A dispenser's bridge stands on two aluminium posts. This part joins one post to the steel deck; the same design serves left and right. 120 a year.

Datum: post centre on the deck, x outward, y back, in mm.

- Deck threads: M8 at (−32, ±45) and (36, 0). 4 mm pins at (−32, ±25).
- Post threads, in its lower end: M8 at (0, ±42) and (33, ±42). Pins at (0, ±25).
- The post is a channel, open outward: its web covers x −12.5 to 12.5 and y ±55, its ribs reach x 42.5 at y ±34 to ±50. Cables run between the ribs, so the deck screw there must not stand proud.
- Two 24 mm cable ways at (29, ±21).
- The cabinet's side is at x 48.
- Load: a hard stop puts 290 N m on each post, in the x direction.
- Pins are fitted after the bridge has been squared.

Screws go both ways here: down into the deck and up into the post. A plate of 96 x 124 x 15 mm takes both, and its outer edge is flush with the cabinet's side. All heads sink into 9 mm counterbores, which leaves 6 mm of metal under each.

At a hard stop the single outer screw is the worst loaded. Tipping about the inner edge, 290 N m over 84 mm puts about 3.5 kN on it, which is little for an M8.

It is milled from 6061-T6 plate in two set-ups, one per face. The cable ways pass close to the counterbores; the thinnest wall is about 2 mm. The pin holes go right through, so they can be reamed together with post and deck once the bridge is square. The pattern is symmetrical about x, so one part fits both sides when turned round.

The model, in FreeCAD:

```python
"""Post foot."""

import FreeCAD as App
import Part
from FreeCAD import Vector

UP = Vector(0, 0, 1)
DOWN = Vector(0, 0, -1)


def both(size):
    return (-size / 2, size / 2)


def grid(first, second):
    return [(a, b) for a in first for b in second]


CLEARANCE = {3: 3.4, 4: 4.5, 5: 5.5, 6: 6.6, 8: 9}
COUNTERBORE = {3: 6.2, 4: 7.8, 5: 9.5, 6: 11, 8: 14.5}
LEAD_IN = 0.5
DOWEL_D = 4
WIDTH = 679
TUBE = 38.1
LEG_X = both(WIDTH - TUBE)
BED_L = 558
SIDE_T = 25
RIB_Y = (34, 50)
POST_X = (BED_L + SIDE_T) / 2
POST_FOOT = (96, 124, 15)
POST_BOLTS, POST_FOOT_BOLTS = grid((0, 33), both(sum(RIB_Y))), [*grid([-32], both(90)), (36, 0)]
POST_DOWELS, POST_FOOT_DOWELS = grid([0], both(50)), grid([-32], both(50))
WAY_D, POST_WAYS = 24, grid([LEG_X[1] - POST_X], both(42))  # cable ways under the posts


def on(way, level, pattern):
    """Places on the face that looks that way and lies at that level; the pattern gives the other two coordinates."""
    return [(Vector(x, y, level), way) for x, y in pattern]


def block(x, y, z, radius):
    """A rectangle over the spans x and y, with that corner radius, extruded over the span z."""
    box = Part.makeBox(x[1] - x[0], y[1] - y[0], z[1] - z[0], Vector(x[0], y[0], z[0]))
    return box.makeFillet(radius, [e for e in box.Edges if e.BoundBox.ZLength > 1])


def boss(d, places, height):
    return [Part.makeCylinder(d / 2, height, p, way) for p, way in places]


def drilled(d, places, depth=200):
    return [Part.makeCylinder(d / 2, depth, p, way * -1) for p, way in places]


def seat(d, places):
    """A reamed or bored H7 hole with its lead-in."""
    lead_ins = [Part.makeCone(d / 2, d / 2 + LEAD_IN, LEAD_IN, p - way * LEAD_IN, way) for p, way in places]
    return drilled(d, places) + lead_ins


def counterbored(m, places):
    """Holes for cap screws whose heads bear at these places."""
    return drilled(CLEARANCE[m], places) + boss(COUNTERBORE[m], places, 100)


def make_post_foot():
    foot = block(both(POST_FOOT[0]), both(POST_FOOT[1]), (0, POST_FOOT[2]), 2)
    holes = counterbored(8, on(UP, 6, POST_FOOT_BOLTS) + on(DOWN, 9, POST_BOLTS))
    holes += drilled(WAY_D, on(UP, POST_FOOT[2], POST_WAYS))
    holes += seat(DOWEL_D, on(UP, POST_FOOT[2], POST_FOOT_DOWELS) + on(DOWN, 0, POST_DOWELS))
    for hole in holes:
        foot = foot.cut(hole)
    return foot.removeSplitter()


result = make_post_foot()
Part.show(result)
```
